Design the open pan that holds 45 kg of tools, cables and a laptop in a sliding rack drawer. Take x from the centreline, y back from the rack posts and z up from the base of the space. Slides 51 mm high, centred at z = 32, bear on its sides at x = ±200.1, with 4 mm rivets at y = 55, 245 and 435, z = 32. A front panel 2 mm thick has its back at y = -7 and two upright slots, 2 x 10 mm, centred at x = ±212, z = 114.8, to locate it on the pan. The surrounding case has a floor at z = 3, sides at x = ±220.5, a top at z = 129 and a rear end at y = 473.7. Across x = ±195 its front edge hangs down to z = 123.8, and the pan's rear passes under it. Up to three charging leads with 20 mm plugs leave at the back and move with the pan, so they need strain relief. Hands reach over all edges. Production is 3,000 a year.

The pan should be light but must not sag onto the case's floor. I use 1.2 mm DC01, turret punched, because the same machine presses the stiffening ribs; it is then hemmed, folded, spot welded and powder coated. Five ribs, 4 mm high and 80 mm apart, run across the pan. The underside at z = 8 leaves 5 mm for sag.

The side walls end in wide open hems that turn outward above the slides to x = 212. There the hem's outer leg runs forward as a 9.6 mm high tab into the panel's slot, stopping 0.5 mm short of its face. Laps 18 mm wide close the corners and give the spot welds a seat at the panel and rear wall.

The rear wall is hemmed at z = 122, so it clears the case's front edge by 1.8 mm. It has three 30 mm holes for grommets with 24 mm bores. Below each, two 10 x 5 mm slots take a cable tie, which keeps the pull off the plug.

The model, in CadQuery:

```python
"""Tray."""

import cadquery as cq

SLEEVE_T = 2  # the surrounding case's sheet
SLEEVE_X = 222.5
INSIDE_X = SLEEVE_X - SLEEVE_T
FLOOR_T = 0.8
SLIDE_W = 19.6  # between bare faces; the powder leaves 19.4, the middle of the 19 to 19.8 that the slide takes up
SLIDE_X = INSIDE_X - FLOOR_T
SLIDE_Y = 20
SLIDE_Z = 32
INNER_HOLES = (35, 225, 415)
PANEL_T, PANEL_FRONT = 2, -9
PANEL_BACK = PANEL_FRONT + PANEL_T
TAB_X, TAB_Z, TAB_H = 212, 114.8, 9.6
TRAY_T, TRAY_BOTTOM, TRAY_TOP = 1.2, 8, 126.5
TRAY_REAR_TOP = 122  # passes under the case's front edge
TRAY_X, TRAY_REAR = SLIDE_X - SLIDE_W, 471
TRAY_END_X = TRAY_X - 3 * TRAY_T  # half width of front lip and rear wall
TRAY_Y = (PANEL_BACK + 2 * TRAY_T, TRAY_REAR - 2 * TRAY_T)  # between the floor's end bends
RIM_R = (TAB_X - TRAY_T / 2 - TRAY_X) / 2  # inside the open hem
TRAY_HEM, TRAY_LIP_TOP = 10, 27
LAP_W, LAP_Z, LAP_GAP = 18, (13, 105), 0.1
TAB_END = PANEL_FRONT + 0.5
RIB_L, RIB_W, RIB_H, RIB_PITCH, RIBS = 360, 8, 4, 80, 5
RIB_Y = [sum(TRAY_Y) / 2 + (i - (RIBS - 1) / 2) * RIB_PITCH for i in range(RIBS)]
CABLE_D, CABLE_Z, CABLE_X = 30, 80, (-100, 0, 100)  # for charger and data leads
TIE_SLOT, TIE_Z, TIE_PITCH = (10, 5), 40, 10  # a cable tie through two slots takes the pull off the lead's plug
TIE_PLACES = [(x, z) for x in CABLE_X for z in (TIE_Z, TIE_Z + TIE_PITCH)]
RIVET_HOLE = 4.1


def front_plane(y):
    """Workplane with x and z of the product; it extrudes toward the front."""
    return cq.Workplane("XZ", origin=(0, y, 0))


t = TRAY_T  # also the inside radius of the bends
rim, rear_rim = TRAY_TOP - RIM_R - t, TRAY_REAR_TOP - 1.5 * t
lap = TRAY_REAR + LAP_GAP

# floor and sides, with open hems
side = (
    front_plane(TRAY_Y[1])
    .moveTo(0, TRAY_BOTTOM)
    .hLineTo(TRAY_X - 2 * t)
    .tangentArcPoint((2 * t, 2 * t))
    .vLineTo(rim)
    .threePointArc((TRAY_X + RIM_R, rim + RIM_R), (TAB_X - t / 2, rim))
    .vLineTo(TAB_Z - TAB_H / 2)
    .hLine(t)
    .vLineTo(rim)
    .threePointArc((TRAY_X + RIM_R, TRAY_TOP), (TRAY_X - t, rim))
    .vLineTo(TRAY_BOTTOM + 2 * t)
    .tangentArcPoint((-t, -t))
    .hLineTo(0)
    .close()
    .extrude(TRAY_Y[1] - TRAY_Y[0])
)

# the hem runs on as a tab that locates the panel
tab = front_plane(TRAY_Y[0]).center(TAB_X, TAB_Z).rect(t, TAB_H).extrude(TRAY_Y[0] - TAB_END)

# laps close the corners, spot welded to the panel and to the rear wall
laps = (
    cq.Workplane("XY", origin=(0, 0, LAP_Z[0]))
    .moveTo(TRAY_X - t + LAP_W, PANEL_BACK)
    .hLineTo(TRAY_X + t)
    .tangentArcPoint((-2 * t, 2 * t))
    .vLineTo(lap - t)
    .tangentArcPoint((-t, t))
    .hLineTo(TRAY_X - LAP_W)
    .vLine(t)
    .hLineTo(TRAY_X - 2 * t)
    .tangentArcPoint((2 * t, -2 * t))
    .vLineTo(PANEL_BACK + 2 * t)
    .tangentArcPoint((t, -t))
    .hLineTo(TRAY_X - t + LAP_W)
    .close()
    .extrude(LAP_Z[1] - LAP_Z[0])
)

rivet_holes = (
    cq.Workplane("YZ", origin=(TRAY_X, 0, 0))
    .pushPoints([(SLIDE_Y + y, SLIDE_Z) for y in INNER_HOLES])
    .circle(RIVET_HOLE / 2)
    .extrude(-t)
)
tray = side.union(tab).union(laps).cut(rivet_holes).mirror("YZ", union=True)

# front lip and hemmed rear wall
ends = (
    cq.Workplane("YZ")
    .moveTo(PANEL_BACK, TRAY_LIP_TOP)
    .vLineTo(TRAY_BOTTOM + 2 * t)
    .tangentArcPoint((2 * t, -2 * t))
    .hLineTo(TRAY_REAR - 2 * t)
    .tangentArcPoint((2 * t, 2 * t))
    .vLineTo(rear_rim)
    .threePointArc((TRAY_REAR + t / 2, rear_rim + t / 2), (TRAY_REAR + t, rear_rim))
    .vLine(-TRAY_HEM)
    .hLine(t)
    .vLineTo(rear_rim)
    .threePointArc((TRAY_REAR + t / 2, TRAY_REAR_TOP), (TRAY_REAR - t, rear_rim))
    .vLineTo(TRAY_BOTTOM + 2 * t)
    .tangentArcPoint((-t, -t))
    .hLineTo(PANEL_BACK + 2 * t)
    .tangentArcPoint((-t, t))
    .vLineTo(TRAY_LIP_TOP)
    .close()
    .extrude(TRAY_END_X, both=True)
)
tray = tray.union(ends)

cable_holes = (
    front_plane(TRAY_REAR).pushPoints([(c, CABLE_Z) for c in CABLE_X]).circle(CABLE_D / 2).extrude(t)
)
tie_slots = front_plane(TRAY_REAR).pushPoints(TIE_PLACES).rect(*TIE_SLOT).extrude(t)
tray = tray.cut(cable_holes).cut(tie_slots)

# embossed ribs
ribs = (
    cq.Workplane("XY", origin=(0, 0, TRAY_BOTTOM))
    .pushPoints([(0, y) for y in RIB_Y])
    .slot2D(RIB_L + 2 * RIB_H, RIB_W + 2 * RIB_H)
    .extrude(RIB_H, taper=45)
)
tray = tray.union(ribs.translate((0, 0, t))).cut(ribs)

result = tray
```
